- Decoration: an open, bony pattern over the crown and rear cheeks of a toy gecko's head. The head's own colour should show through.
- Datum: x toward the tail, z up, y across.
- The head is a smooth dome, 38 mm wide with its crest at z 65 at x −60, falling to 30 mm wide and z 45 at x −26.
- Fixing points in the head: a 2.4 mm hole in the crown at x −63.4, and a V-shaped slot across the middle, from x −44 to −50 and 12 mm wide.
- Grip discs, 12 mm across, stand on both cheeks at x −53, z 51.2; fingers hold the head by them, so keep clear.
- Two eye sockets stand on the head beside the crown, from x −77 to −61, and come within 3 mm of the middle near x −70; pass between them without touching.
- It must stay above the head's lower rim, where the jaw and neck begin.
- Loads: handling only. Fitted by a child without glue.
- 60,000 a year.

Following the dome closely is what makes it look like bone and not a lid. The lattice is a skin 1.2 mm thick, 0.1 mm off the head, so small errors in either piece do not make it rock. Injection moulding in translucent ABS gives that curved shape directly, on a core shaped like the head.

A ribbed peg presses into the crown's hole and is the only thing that holds it. One round peg would let it turn, so a V-shaped rib drops into the head's slot with 0.1 mm of play on each side.

The pattern is a pointed plate along the crown with a band down each cheek. Two windows lie on the centreline and three on each side, all cut straight down so that they need no slides. The bands are notched 0.2 mm clear round the grip discs and end 0.8 mm above the head's rim.

The part in CadQuery (millimetres):

```python
"""Skull lattice. Lies on the head; a peg holds it, and a rib in the head's slot clocks it."""

import math
import cadquery as cq


def polar(length, angle):
    return length * math.cos(math.radians(angle)), length * math.sin(math.radians(angle))


def heading(a, b):
    return math.degrees(math.atan2(b[1] - a[1], b[0] - a[0]))


WALL = 1.3
CRUSH = 0.09
HEAD = [(-26, 14.8, 36, 44.9, 2.2), (-31, 14.4, 36.2, 48.6, 2.2), (-35, 13.9, 37, 53.4, 2.3), (-39, 13.9, 39, 57.3, 2.4), (-43, 14.5, 41.6, 60.2, 2.5), (-47, 15.3, 44.6, 62.5, 2.7), (-51, 16.4, 46.8, 64, 2.9),
        (-55, 17.8, 47.8, 65, 3), (-59, 19, 48, 65.4, 2.9), (-63, 19, 47.8, 65, 2.7), (-67, 17.6, 47.8, 63.6, 2.5), (-72, 15.4, 47.6, 60.9, 2.4), (-77, 13, 46.8, 58.8, 2.5), (-81, 10.9, 46.2, 57.8, 2.6), (-85, 8.5, 46.4, 56.8, 2.7)]
HEAD_NOSE = 5.7
COLLAR = [(-24, 48.6), (-27.2, 45.4), (-29.4, 43), (-30.7, 39.6), (-31, 37.7)]
LIP = [COLLAR[-1], (-35, 38.6), (-42, 42.5), (-47, 46.6), (-53, 49.3), (-58, 49.9), (-62, 49.3), (-69, 50.2), (-75, 49), (-81.5, 47.5), (-87, 48.2), (-90.5, 49.4), (-94, 50.8)]
CROWN_POST = -63.4
LATTICE_PEG_D = 2.4
CHEVRON = [(-46.9, 0), (-49.7, 5.4), (-47.7, 5.9), (-44.4, 0)]  # slot in the head, and the lattice's rib in it
PIVOT = (-53, 51.2)
EAR_Y = 11
EAR_T = 1.4
GRIP_D = 12
LATTICE_T, LATTICE_SPLIT, LATTICE_MARGIN = 1.2, 8, 0.8
LATTICE_TOP = [(-74.2, 0), (-73, 2.5), (-69, 1.7), (-66.3, 1.7), (-64, 2.5), (-61.5, 4.3), (-59.9, 6.8), (-59.3, 9.8), (-57, 10.2), (-48.4, 8.5), (-42.2, 6.8), (-36.5, 5), (-33.8, 3), (-33.2, 0)]
LATTICE_SIDE = [(-58, 68), (-57.8, 62), (-56.8, 57), (-53, 52), (-53, 37), (-31.7, 37), (-31.7, 42.3), (-35.1, 43.9), (-39.9, 47.3), (-43.3, 51.8), (-45.8, 57.2), (-47.5, 60.6), (-48.6, 68)]
LATTICE_MIDDLE_WINDOWS = [[(-61, 0), (-56.8, 5.6), (-53.9, 0)], [(-50.9, 0), (-54, 6.2), (-50.3, 5.9), (-47.3, 0)]]
LATTICE_WINDOWS = [[(-43.2, 1), (-44.9, 4.6), (-36.2, 3), (-35.3, 0.9)], [(-56, 11.6), (-52.6, 11), (-54.7, 15.8)], [(-50.6, 10.7), (-49.2, 14.2), (-52.4, 15.4)]]


def ribbed(x, top, bottom, d, count=8):
    """A peg with crush ribs and a lead-in, for a hole that is d across at its root."""
    sections = []
    for z, less in ((top, 0), (bottom + 0.3, 0), (bottom, 0.15)):
        r = (d + CRUSH) / 2 - less
        star = [polar(r - 0.16 * (k % 2), 180 * k / count) for k in range(2 * count)]
        sections.append(cq.Wire.makePolygon([cq.Vector(x + u, v, z) for u, v in star], close=True))
    return cq.Solid.makeLoft(sections, True)


def grown(points, by):
    """A polygon with every side moved outward."""
    way = math.copysign(1, sum(a[0] * b[1] - b[0] * a[1] for a, b in zip(points, points[1:] + points[:1])))
    out = []
    for a, b, c in zip(points[-1:] + points[:-1], points, points[1:] + points[:1]):
        p, q = polar(1, heading(a, b) - 90 * way), polar(1, heading(b, c) - 90 * way)
        reach = by / (1 + p[0] * q[0] + p[1] * q[1])
        out.append((b[0] + reach * (p[0] + q[0]), b[1] + reach * (p[1] + q[1])))
    return out


def slab(points, start, end):
    """An upright prism on a polygon, from one height to another."""
    return cq.Workplane("XY", origin=(0, 0, start)).polyline(points).close().extrude(end - start)


def both(half):
    """An outline from its half on one side of the first axis."""
    return half + [(u, -v) for u, v in half[::-1] if v]


def flipped(points):
    return [(u, -v) for u, v in points]


def running(lengths):
    """The distance run at the start and after each length."""
    run = [0]
    for length in lengths:
        run.append(run[-1] + length)
    return run


def span(places, at):
    """The index of the last place that is not past the given one."""
    return sum(place <= at for place in places) - 1


def blend(rows, places, at):
    """The row at a place between the given ones, on curves that never overshoot them."""
    steps = [b - a for a, b in zip(places, places[1:])]
    rates = [[(v - u) / h for u, v in zip(a, b)] for a, b, h in zip(rows, rows[1:], steps)]
    slopes = [rates[0], *([2 * p * q / (p + q) if p * q > 0 else 0 for p, q in zip(a, b)] for a, b in zip(rates, rates[1:])), rates[-1]]
    k = min(max(span(places, at), 0), len(steps) - 1)
    t, h = (at - places[k]) / steps[k], steps[k]
    return [(1 + 2 * t) * (1 - t) ** 2 * a + t * (1 - t) ** 2 * h * p + t * t * (3 - 2 * t) * b + t * t * (t - 1) * h * q for a, b, p, q in zip(rows[k], rows[k + 1], slopes[k], slopes[k + 1])]


def row_at(rows, x):
    return blend(rows, [r[0] for r in rows], x)


def even(rows, count):
    """Rows at even steps along the surface."""
    places = running(math.hypot(b[0] - a[0], max(abs(v - u) for u, v in zip(a[1:4], b[1:4]))) for a, b in zip(rows, rows[1:]))
    return [blend(rows, places, places[-1] * k / (count - 1)) for k in range(count)]


def arch(x, half, base, crest, fullness):
    """A section of the head: a full arch over its base line, leaning in for draft."""
    high = crest - base
    lean = min(0.03 * abs(high), 0.6 * half)
    turns = [k * math.pi / 400 for k in range(401)]
    rise = [math.sin(t) ** (2 / fullness) if 0 < k < 400 else 0 for k, t in enumerate(turns)]
    fine = [cq.Vector(x, (half - lean * r) * math.copysign(abs(math.cos(t)) ** (2 / fullness), math.cos(t)), base + high * r) for t, r in zip(turns, rise)]
    run = running((b - a).Length for a, b in zip(fine, fine[1:]))
    points = [fine[0]]
    for k in range(1, 12):
        s = run[-1] * k / 12
        i = span(run, s)
        points.append(fine[i] + (fine[i + 1] - fine[i]) * ((s - run[i]) / (run[i + 1] - run[i])))
    points.append(fine[-1])
    ways = [cq.Vector(0, -lean, way * high).normalized() * (run[-1] / 12) for way in (1, -1)]
    return cq.Wire.assembleEdges([cq.Edge.makeSpline(points, tangents=ways, parameters=list(range(13)), scale=False), cq.Edge.makeLine(fine[-1], fine[0])])


def hull(rows, wall, nose=0, count=26):
    """The head as a solid, wall inside its skin. The room inside runs past the base line and past open ends."""
    up, past, inner = math.copysign(1, rows[0][3] - rows[0][2]), 0.4 * max(wall, 0), []
    for k, (x, half, base, crest, fullness) in enumerate(rows):
        a, b = rows[max(k - 1, 0)], rows[min(k + 1, len(rows) - 1)]
        across, high = (wall * math.hypot(1, (b[i] - a[i]) / (b[0] - a[0])) for i in (1, 3))
        x += past * ((k == 0) - (k == len(rows) - 1 and not nose))
        inner.append((x, half - across, base - up * past, crest - up * high, fullness))
    if nose:
        x, half, base, crest, fullness = inner[-1]
        for f in (0.8, 0.7, 0.6, 0.5, 0.4, 0.3, 0.2, 0.1):
            out = (math.sqrt(1 - f * f) - math.sqrt(0.19)) / (1 - math.sqrt(0.19))
            inner.append((x - (nose - wall) * out, half * f / 0.9, base, base + (crest - base) * f / 0.9, fullness))
    return cq.Solid.makeLoft([arch(*r) for r in even(inner, count)])


def head_hull(wall):
    return hull(HEAD, wall, HEAD_NOSE, 30)


def under_lip(lift=0):
    """All that lies under the rim of the upper head."""
    collar, lip = ([(x, z + lift) for x, z in run] for run in (COLLAR, LIP))
    return (
        cq.Workplane("XZ")
        .spline(collar)
        .spline(lip[1:], includeCurrent=True)
        .lineTo(-140, lip[-1][1])
        .lineTo(-140, -20)
        .lineTo(20, -20)
        .lineTo(20, collar[0][1])
        .close()
        .extrude(40, both=True)
    )


def grip_notch(start=EAR_Y + EAR_T + 0.1):
    """Room for a grip disc, open below."""
    r = GRIP_D / 2 + 0.2
    return (
        cq.Workplane("XZ", origin=(PIVOT[0], -start, PIVOT[1]))
        .moveTo(-r, 0)
        .threePointArc((0, r), (r, 0))
        .lineTo(r, 40 - PIVOT[1])
        .lineTo(-r, 40 - PIVOT[1])
        .close()
        .extrude(25 - start)
    )


lattice = slab(both(LATTICE_TOP)[::-1], 46, 70)
flank = cq.Workplane("XZ", origin=(0, -LATTICE_SPLIT, 0)).polyline(LATTICE_SIDE).close().extrude(24 - LATTICE_SPLIT)
lattice = lattice.union(flank).union(flank.mirror("XZ"))
for window in [*map(both, LATTICE_MIDDLE_WINDOWS), *LATTICE_WINDOWS, *map(flipped, LATTICE_WINDOWS)]:
    lattice = lattice.cut(slab(window, 44, 72))
notch = grip_notch()
lattice = lattice.cut(notch).cut(notch.mirror("XZ")).cut(under_lip(LATTICE_MARGIN))
lattice = lattice.intersect(head_hull(-LATTICE_T - 0.1)).cut(head_hull(-0.1))

crest = row_at(HEAD[::-1], CROWN_POST)[3]
lattice = lattice.union(cq.Workplane(obj=ribbed(CROWN_POST, crest + 0.7, crest - 3, LATTICE_PEG_D)))
rib = slab(grown(both(CHEVRON), -0.1), 55, 70).intersect(head_hull(-0.7)).cut(head_hull(WALL))
result = lattice.union(rib)
```
